Each end of a magnet rotor needs a closing piece that keeps the magnets from creeping out and gives mass to drill away when the rotor is balanced. It sits on a 16.04 mm shaft seat that runs beyond the core by 2.5 mm to a shoulder in front and by 3.5 mm behind, covers the core and its eight magnets (which reach out to 14.9 mm radius), and turns at 3,000 rpm inside fixed parts at 15.5 mm radius; it must not lead flux from one pole to the next. With two in each motor, 4,000 are used a year.

A steel ring would short the poles across the magnets' ends, so the metal must be non-magnetic. Brass is, and it is dense, which makes each balancing hole count: a 3 mm drill going 1 mm deep at its full width, at 12 mm radius, removes at least 0.06 g, or 0.7 g mm. C360 also turns and drills cleanly.

The ring is turned and bored from bar, parted off, faced, and reamed to 16 mm. That gives 0.04 mm of press on the shaft, so it needs no other fastening. Both edges of the bore are chamfered to start it straight.

Its outside is 29.8 mm, level with the magnets, so it covers them fully and stays 0.6 mm clear of the fixed parts. At 2.5 mm thick it fits the seat and leaves a floor under the balancing holes.

The part in CadQuery (millimetres):

```python
"""End ring. Shuts the magnets in, and is drilled when the rotor is balanced."""

import cadquery as cq

EDGE = 0.3
CORE_BORE = 16
MAGNET_D = 29.8
END_RING_T = 2.5

ring = (
    cq.Workplane("XY")
    .circle(MAGNET_D / 2)
    .circle(CORE_BORE / 2)
    .extrude(END_RING_T)
    .edges("%CIRCLE")
    .edges(cq.selectors.RadiusNthSelector(0))
    .chamfer(EDGE)
)

result = ring
```
